- The hand lever of a cabinet handle: it folds into a dish, lifts 40° and turns a spindle.
- Datum: spindle axis, door's outer face; y up, z out, lever folded.
- Hinge: 4 mm pin, 30 long, across y 0, z 16.5, gripped by spindle ears, outer faces at x ±10.3. The spindle's flat head at z 8 must stop the lift.
- A torsion spring on the pin, 9.1 across and 6.2 wide about x 0, throws the unlocked lever out. Its leg presses on the lever's underside at y -10.7, z 22.9.
- Dish: trough 32.6 wide at z 16.5.
- A padlock eye, 5 x 16.4, stands through the lever at y -59.2; its shackle needs the room above z 28.3.
- Lock carrier behind, its face at z 16.5 from y -131.5 to -51, its sides rising to z 22.3 from y -121 to -59.4. Four 2.9 screws at (±9, -56) and (±8, -127.3) reach z 23.5. Its 17.2 wide front shows from y -127.1 to -88.4.
- Loads: to turn, 5 Nm about the spindle from 60 N at most; to bear, 10 Nm about the spindle and a 100 N pull at the tip.
- Outdoors; 50,000 a year.

Lifted 40°, a tip at y -140 has an arm of about 104, so 5 Nm takes 48 N, under the 60 allowed. The 10 Nm that it must bear is 96 N sideways at the tip. That puts 13 Nm across the two cheeks, 25 apart: about 540 N on each pin hole, or 39 MPa over 3.5 x 4, where damp PA6-GF30 bears about 100.

The lever is an injection-moulded shell in PA6-GF30: 3.6 thick along the middle of its face and about 2.4 in the skirt. Two long ribs carry the pull, which puts 14 Nm on the hinge. The lever bends most there, so the 3.8 thick cheeks run out into the skirt in ramps, with no step.

The pin holes are 4.4, formed by side cores. The pin stays fast in the ears and the lever turns on it. The heel is cut at 40° and lies flat on the spindle's head at full lift.

The eye's slot is 6.3 wide and 23.5 long, with more room below the eye than above, because the lever moves on an arc. The underside is cut back at the tip for the fingers, and a cross wall shuts the hollow off from that grip.

The model, in CadQuery:

```python
"""Lever."""

from math import asin, degrees, radians, sin, tan
import cadquery as cq

FINE_DRAFT, WALL = 0.6, 2.2
BOW, CREST = 2000, -98  # the lever is bowed: the radius, and where it stands highest
FACE = [(0, 28.4), (6.2, 28.1), (12.4, 27.2), (18.5, 20.8), (18.5, 10), (0, 10)]  # half section at the crest
LEVER_W, LEVER_DRAFT, FACE_END, TIP, TIP_R, OVER_FACE = 31, 4, -124.7, -140, 11, 29
SLOT_W, SLOT = 6.3, (-69.5, -52.3)
WINDOW_W, WINDOW_END, WINDOW_LIP = 17.4, -118.5, 26.5
SEAL_HOLE_D, SEAL_HOLE_Y = 2.2, -133  # for a seal wire; the fitter who wants one drills the dish to match
LINING = [(0, 24.8), (10.6, 24.8), (12.8, 22.4), (13.1, 12), (0, 12)]
PIN_Z = 16.5
PIN_D = 4
PIN_L = 30
PIN_HOLE = 4.4
LIFT = 40
CHEEK_X, CHEEK_T, CHEEK_R, RIB_T, LEVER_RIBS = 10.5, 3.8, 5.5, 1.4, (-15, -28, -41)
CHEEK = [(0, 10), (0, -CHEEK_R), (1.7, -16), (2.9, -16), (CHEEK_T, -2), (CHEEK_T, 4.5), (0.7, 10)]
CHEEK_SIDE = [(LEVER_RIBS[0], OVER_FACE), (LEVER_RIBS[0], PIN_Z), (0.7, 10.2), (9.5, PIN_Z), (9.5, OVER_FACE)]
SPINE = [(4, 13), (7.2, -87.5)]  # the ends of two long ribs, which bear a pull on the lifted lever
BOSSES = [(sx * x, y) for x, y in ((9, -56), (8, -127.3)) for sx in (1, -1)]
BOSS_D = 5.8
SMALL_L = 9.5
SMALL_PILOT = 2.3
GRIP_WALL_Y, GRIP_WALL = -130.4, (26, 2)  # shuts the lever's hollow off from the finger's grip
PLUG_Y = -97
FLANGE_Z = 14
DISC_TOP = 8
HEEL_Y = (PIN_Z - DISC_TOP) / sin(radians(LIFT))
UNDERSIDE = [(-170, 21), (-132.8, 21), (-132.5, PIN_Z), (-121.6, PIN_Z), (-121.2, 22.6), (-47, 22.6), (-46.6, PIN_Z),
             (HEEL_Y, PIN_Z), (HEEL_Y + 5, PIN_Z + 5 * tan(radians(LIFT))), (50, 21), (50, -20), (-170, -20)]


def lean(depth, angle):
    return depth * tan(radians(angle))


def front(z):
    return cq.Workplane("XY", origin=(0, 0, z))


def rear(z):
    """A plane that faces into the cabinet, y still up."""
    return cq.Workplane(cq.Plane((0, 0, z), (-1, 0, 0), (0, 0, -1)))


def oval(width, y0, y1, depth, taper):
    """A drafted slot, cut in from over the face."""
    return (
        rear(OVER_FACE)
        .center(0, (y0 + y1) / 2)
        .slot2D(y1 - y0 + width, width, 90)
        .extrude(depth, taper=taper)
    )


def tongue(width, end, radius):
    """Round about the spindle, with rounded corners at the lower end."""
    r = width / 2
    return (
        front(PIN_Z)
        .moveTo(r, 0)
        .threePointArc((0, r), (-r, 0))
        .lineTo(-r, end + radius)
        .tangentArcPoint((-r + radius, end), relative=False)
        .lineTo(r - radius, end)
        .tangentArcPoint((r, end + radius), relative=False)
        .close()
    )


def cross_pin(d, x0, x1, y, z):
    return cq.Workplane("YZ", origin=(x0, y, z)).circle(d / 2).extrude(x1 - x0)


def half_section(section):
    sketch = cq.Workplane("XZ", origin=(0, CREST, 0)).moveTo(*section[0])
    if section[0][1] > section[1][1]:  # crowned
        sketch = sketch.threePointArc(section[1], section[2])
        return sketch.polyline(section[3:], includeCurrent=True).close()
    return sketch.polyline(section[1:], includeCurrent=True).close()


def bowed(section, end):
    """A half section, swept along the bow from the spindle to end, and turned half round at both ends."""
    axis = (0, CREST, PIN_Z - BOW), (-1, CREST, PIN_Z - BOW)
    head, foot = (degrees(asin((y - CREST) / BOW)) for y in (0, end))
    middle = (
        half_section(section)
        .revolve(head - foot, (0, PIN_Z - BOW), (-1, PIN_Z - BOW))
        .rotate(*axis, foot)
        .mirror("YZ", union=True)
    )
    upper = half_section(section).revolve(180, (0, 0), (0, 1))
    lower = upper.rotate((0, CREST, 0), (0, CREST, 1), 180)
    return middle.union(upper.rotate(*axis, head)).union(lower.rotate(*axis, foot))


crown = bowed(FACE, FACE_END)

# cheeks for the pin, ribs, the wall behind the grip, and screw bosses
cheek_side = (
    cq.Workplane("YZ")
    .polyline(CHEEK_SIDE)
    .close()
    .extrude(LEVER_W, both=True)
    .edges("<Z")
    .fillet(CHEEK_R)
)
cheeks = (
    rear(OVER_FACE)
    .polyline([(x + CHEEK_X - 0.05, y) for x, y in CHEEK])
    .close()
    .extrude(OVER_FACE - DISC_TOP, taper=FINE_DRAFT)
    .mirror("YZ", union=True)
    .intersect(cheek_side)
)

# the ribs and bosses are sized at PIN_Z and thicken towards the face
rib_h = OVER_FACE - PIN_Z
grow = lean(rib_h, FINE_DRAFT)
spines = (
    rear(OVER_FACE)
    .polyline([(x + WALL / 2, y) for x, y in SPINE[::-1]] + [(x - WALL / 2, y) for x, y in SPINE])
    .close()
    .offset2D(grow, "intersection")
    .extrude(rib_h, taper=FINE_DRAFT)
    .mirror("YZ", union=True)
)
ribs = (
    rear(OVER_FACE)
    .pushPoints([(0, y) for y in LEVER_RIBS])
    .rect(LEVER_W - 3 + 2 * grow, RIB_T + 2 * grow)
    .extrude(rib_h, taper=FINE_DRAFT)
)
grip_wall = (
    rear(OVER_FACE)
    .center(0, GRIP_WALL_Y)
    .rect(GRIP_WALL[0] + 2 * grow, GRIP_WALL[1] + 2 * grow)
    .extrude(rib_h, taper=FINE_DRAFT)
)
bosses = (
    rear(OVER_FACE)
    .pushPoints(BOSSES)
    .circle(BOSS_D / 2 + grow)
    .extrude(rib_h, taper=FINE_DRAFT)
)
inside = (
    cheeks.union(spines)
    .union(ribs)
    .union(grip_wall)
    .union(bosses)
    .intersect(crown.translate((0, 0, -1)))
    .cut(cross_pin(PIN_D + 1, -PIN_L / 4, PIN_L / 4, 0, PIN_Z))  # the ribs clear the pin
)

underside = cq.Workplane("YZ").polyline(UNDERSIDE).close().extrude(LEVER_W, both=True)
lever = (
    tongue(LEVER_W, TIP, TIP_R)
    .extrude(OVER_FACE - PIN_Z, taper=LEVER_DRAFT)
    .intersect(crown)
    .cut(bowed(LINING, FACE_END))
    .cut(underside)
    .union(inside)
)

# slot for the eye, chamfered window for the cylinder, hole for a seal wire
seal_hole = (
    rear(OVER_FACE)
    .center(0, SEAL_HOLE_Y)
    .circle(SEAL_HOLE_D / 2)
    .extrude(5.5, taper=FINE_DRAFT)
)
window_chamfer = oval(
    WINDOW_W + 2 * (OVER_FACE - WINDOW_LIP), WINDOW_END, PLUG_Y, OVER_FACE - WINDOW_LIP + 0.5, 45
)
pilots = (
    front(PIN_Z)
    .pushPoints(BOSSES)
    .circle(SMALL_PILOT / 2)
    .extrude(FLANGE_Z + SMALL_L + 0.6 - PIN_Z, taper=FINE_DRAFT)
)
lever = (
    lever.cut(oval(SLOT_W, *SLOT, 5.5, FINE_DRAFT))
    .cut(oval(WINDOW_W, WINDOW_END, PLUG_Y, 5.5, FINE_DRAFT))
    .cut(seal_hole)
    .cut(window_chamfer)
    .cut(pilots)
    .cut(cross_pin(PIN_HOLE, -LEVER_W, LEVER_W, 0, PIN_Z))
)

result = lever
```
